This part ties a fused switch unit to an overhead bus duct. Two go on each unit, so 6,000 a year. It joins the unit's flat steel floor, 186 mm wide, and straddles the 227 mm duct housing with about 1 mm a side.

Measure from the duct's mounting face and middle plane. On each side a hook turns on an M6 screw 125.5 mm out. Its nose, 18 mm wide and 4 mm thick, passes in behind the duct's flange, 30.5 mm behind the face. Slackened, it drops 3 mm and swings, needing 17 mm to one side of the screw's axis.

The part carries the screw's nut, 10 x 10 x 5 mm. Nut and support have from 19 to 29.5 mm behind the face. Each screw pulls with 750 N, and the hook presses inward 12 to 16 mm behind the face. Off the duct, expect 100 N knocks at the ends.

The hanger must straddle the duct, hold two nuts and let two hooks through its sides. One S355 strap, 35 x 3 mm, does all three, and 6,000 a year justify a progressive die. It is phosphated.

The legs stand 229 mm apart inside, which leaves 1 mm on each side of the housing. Each leg has a window, and metal from that window is bent outward as the shelf for the nut. No separate bracket is needed.

The window is 27 mm wide where the slack hook swings and 20 mm wide nearer the mounting face. Drawn up, the 18 mm nose lies partly in the narrow portion and cannot turn out.

Beside the wide portion only strips of 3 and 5 mm remain. A 100 N knock at the leg's tip stresses them to 100 × 30.5/12 = 254 MPa, which S355 withstands. Below the window the leg is full width again and ties the strips together.

CAD program (OpenSCAD, mm):

```openscad
// Hanger. A strap under the floor whose legs straddle the duct; each has a shelf for the hook's nut, bent out of a window.
// z = 0 is the underside of the unit's floor; the duct's mounting face lies at z = -STRAP, and what is behind it lies lower.

$fn = 96;
EPS = 0.01;

STRAP = 3;
HOOK_T = 4;
M6_CLEAR = 6.6;
PITCH = 56;
BETWEEN = [-PITCH / 2, PITCH / 2];
HANGER_W = 35;
HANGER_SPAN = 235;
LEG = 66;
// depth of the duct's flange; the hook's travel past it, and back until it swings
FLANGE = 30.5;
TAKE_UP = 1;
LET_OFF = 3;
PIVOT_X = 2.5;
PIVOT_OUT = 8;
SHELF_W = 14;
PILOT = 5;
WINDOW_W = 20;
WINDOW_SWING = 17;
WINDOW_TOP = -23.5;
WINDOW_SILL = -47.5;
PIVOT_Y = HANGER_SPAN / 2 + PIVOT_OUT;
HOOK_Z = -FLANGE - STRAP - HOOK_T;
SHELF_Z = HOOK_Z + HOOK_T + 2 * TAKE_UP;

t = STRAP;

function arc(c, r, from, to) =
    let (n = $fn / 4)
    [for (i = [0:n]) let (a = from + (to - from) * i / n) c + r * [cos(a), sin(a)]];

// Section of a bent strip that starts along +x, lies on y = 0 and turns up; inner radius t.
module bent(t, first, straight) {
    c = [first, 2 * t];
    polygon(concat(
        [[0, 0]],
        arc(c, 2 * t, -90, 0),
        [c + [2 * t, straight], c + [t, straight]],
        arc(c, t, 0, -90),
        [[0, t]]
    ));
}

module strap() {
    rotate([90, 0, 90])
        linear_extrude(HANGER_W, center = true)
            for (side = [0, 1])
                mirror([side, 0])
                    mirror([0, 1])
                        bent(t, HANGER_SPAN / 2 - 2 * t, LEG - 2 * t);
}

module window() {
    span = HANGER_SPAN + 2 * EPS;
    translate([PIVOT_X - WINDOW_W / 2, -span / 2, WINDOW_SILL])
        cube([WINDOW_W, span, WINDOW_TOP - WINDOW_SILL]);
    // wider where the slackened hook's nose swings
    translate([PIVOT_X - WINDOW_SWING, -span / 2, WINDOW_SILL])
        cube([WINDOW_SWING, span, HOOK_Z - LET_OFF + HOOK_T + 1 - WINDOW_SILL]);
}

module shelf() {
    translate([PIVOT_X, PIVOT_Y, SHELF_Z])
        difference() {
            union() {
                rotate([90, 0, -90])
                    linear_extrude(SHELF_W, center = true)
                        bent(t, PIVOT_OUT - t, t);
                // round end
                linear_extrude(t)
                    intersection() {
                        circle(SHELF_W / 2);
                        translate([-SHELF_W / 2, -EPS])
                            square([SHELF_W, SHELF_W]);
                    }
            }
            translate([0, 0, -EPS])
                cylinder(h = t + 2 * EPS, r = M6_CLEAR / 2);
        }
}

difference() {
    strap();
    window();
    // for the pilots of the die and of the welding jig
    for (y = BETWEEN)
        translate([0, y, -t - EPS])
            cylinder(h = t + 2 * EPS, r = PILOT / 2);
}
for (side = [0, 1])
    mirror([0, side, 0])
        shelf();
```
